- Track and main beam for one side of a sliding armrest lid; two per lid, 240,000 a year.
- x runs forward from the rear fixing screw, height from the plastic case's floor.
- Fixing: 4.2 mm screws at x = 0 and 188.6, into 8.6 mm bosses that end 12.3 mm above the floor. Between them the case grows 0.92 mm from 20 to 90 °C.
- Slider inside: running faces 11.1 mm apart in height and 19.6 mm across. It hangs on two 8.4 mm posts that come up through the floor and travel 75 mm.
- With the slide home, a driver for 8 mm screw heads must reach x = 37.3 and 102.3 from above.
- A sprung bump, 6 × 10.2 mm and 0.9 mm high, presses upward and must hold at x = 17.3, 54.8 and 92.3.
- Worst load, slid out: 840 N up at x = 177.3 and 590 N down at 112.3, held by 395 N down at 191.3 and 146 N up at -48.7.
- Worst load, slide home: 840 N up at x = 102.3 and 590 N down at 37.3, held by 317 N down at 191.3 and 67 N up at -48.7.
- Room: 24 mm wide, 25 mm high.

The posts need an open bottom and the slider needs faces above and below, so the rail is a C section with its lips on the case's floor. One constant section at 240,000 a year suits roll forming, with all holes punched in the flat strip first.

I use S355 steel, 1.2 mm thick, which makes it 22 × 13.5 mm outside. The 10 mm opening passes the posts. Slid out, the moment at the foremost notch is 146 × 141 = 20,600 N·mm. With the notch cut out about 163 mm³ remains, so the stress is 126 MPa. With the slide home the front driver hole bears more: 317 × 89 = 28,200 N·mm on about 183 mm³, which is 154 MPa against 355.

The three notches are 6 × 11.5 mm. The sheet is thicker than the bump is high, so the bump never stands out of the top. Two 8.5 mm holes let the driver through, and the bump is wide enough to bridge them.

The front fixing hole is round. The rear one is a slot with 0.8 mm each way, as the case grows 0.77 mm more than the steel. Zinc plating keeps rust off the running faces.

The model, in FreeCAD:

```python
"""Guide rail. The model's x = 0 is its rear end, 5.5 mm behind the rear fixing screw.

The constants' x places count from the lid's own origin, where that screw is at -114.8.
"""

import FreeCAD as App
import Part
from FreeCAD import Vector

SCREW_D = 4.2
HEAD_D = 8
BOSS_D = 8.4
CASE_BOSS_D = BOSS_D + 0.2
RAIL_Y = 43.5  # half the distance between the two rails
TRAVEL = 75
RAIL_W, RAIL_H, RAIL_T, RAIL_R, RAIL_SLOT = 22, 13.5, 1.2, 1.2, 10
SLIDER_X = -58
SLIDER_L = 105
RAIL_X, RAIL_SPAN = SLIDER_X + TRAVEL / 2, SLIDER_L + TRAVEL + CASE_BOSS_D
RAIL_REAR, RAIL_L = RAIL_X - RAIL_SPAN / 2 - 5.5, RAIL_SPAN + 9.4
RAIL_HOLE_D, RAIL_FLOAT, ACCESS_D = SCREW_D + 0.1, 1.6, HEAD_D + 0.5  # the case grows 0.77 more than the rail in the sun
RAIL_SCREWS = [(RAIL_X + s * RAIL_SPAN / 2, y) for s in (-1, 1) for y in (-RAIL_Y, RAIL_Y)]  # their bosses end the travel
POSTS_X = (-77.5, -12.5)  # the slider's posts, with the slide home
DETENT_X = -97.5
DETENT_PITCH = TRAVEL / 2
BUMP_L = 6
NOTCH_W = 11.5
NOTCH_R = 0.6


def rail_holes():
    """In the rail's roof, from its rear end: three notches, the way for the sliders' screws, and a slot and a hole for its own."""
    notches = [DETENT_X - RAIL_REAR + n * DETENT_PITCH for n in range(3)]
    return (notches, [x - RAIL_REAR for x in POSTS_X], *[x - RAIL_REAR for x, _ in RAIL_SCREWS[::2]])


def rounded_box(length, width, height, corner, axis, radius):
    """A box with its four edges along the axis rounded."""
    box = Part.makeBox(length, width, height, corner)
    edges = [e for e in box.Edges if abs(e.tangentAt(e.FirstParameter).dot(axis)) > 0.99]
    return box.makeFillet(radius, edges)


def slot(x, z, length, diameter, height):
    """A round-ended slot along X, centred on x."""
    r = diameter / 2
    a, b = x - (length - diameter) / 2, x + (length - diameter) / 2
    wire = Part.Wire([
        Part.LineSegment(Vector(a, -r, z), Vector(b, -r, z)).toShape(),
        Part.Arc(Vector(b, -r, z), Vector(b + r, 0, z), Vector(b, r, z)).toShape(),
        Part.LineSegment(Vector(b, r, z), Vector(a, r, z)).toShape(),
        Part.Arc(Vector(a, r, z), Vector(a - r, 0, z), Vector(a, -r, z)).toShape(),
    ])
    return Part.Face(wire).extrude(Vector(0, 0, height))


notches, ways, rear, front = rail_holes()
X, Z = Vector(1, 0, 0), Vector(0, 0, 1)

bore_w = RAIL_W - 2 * RAIL_T
bore = rounded_box(RAIL_L, bore_w, RAIL_H - 2 * RAIL_T, Vector(0, -bore_w / 2, RAIL_T), X, RAIL_R)
floor_slot = Part.makeBox(RAIL_L, RAIL_SLOT, RAIL_H / 2, Vector(0, -RAIL_SLOT / 2, 0))
rail = rounded_box(RAIL_L, RAIL_W, RAIL_H, Vector(0, -RAIL_W / 2, 0), X, RAIL_R + RAIL_T)
rail = rail.cut(bore).cut(floor_slot)

roof = RAIL_H - RAIL_T
notch_cuts = [
    rounded_box(BUMP_L, NOTCH_W, RAIL_T, Vector(x - BUMP_L / 2, -NOTCH_W / 2, roof), Z, NOTCH_R)
    for x in notches
]
way_cuts = [Part.makeCylinder(ACCESS_D / 2, RAIL_T, Vector(x, 0, roof)) for x in ways]
rear_cut = slot(rear, roof, RAIL_FLOAT + RAIL_HOLE_D, RAIL_HOLE_D, RAIL_T)
front_cut = Part.makeCylinder(RAIL_HOLE_D / 2, RAIL_T, Vector(front, 0, roof))

result = rail.cut(notch_cuts + way_cuts + [rear_cut, front_cut])
Part.show(result)
```
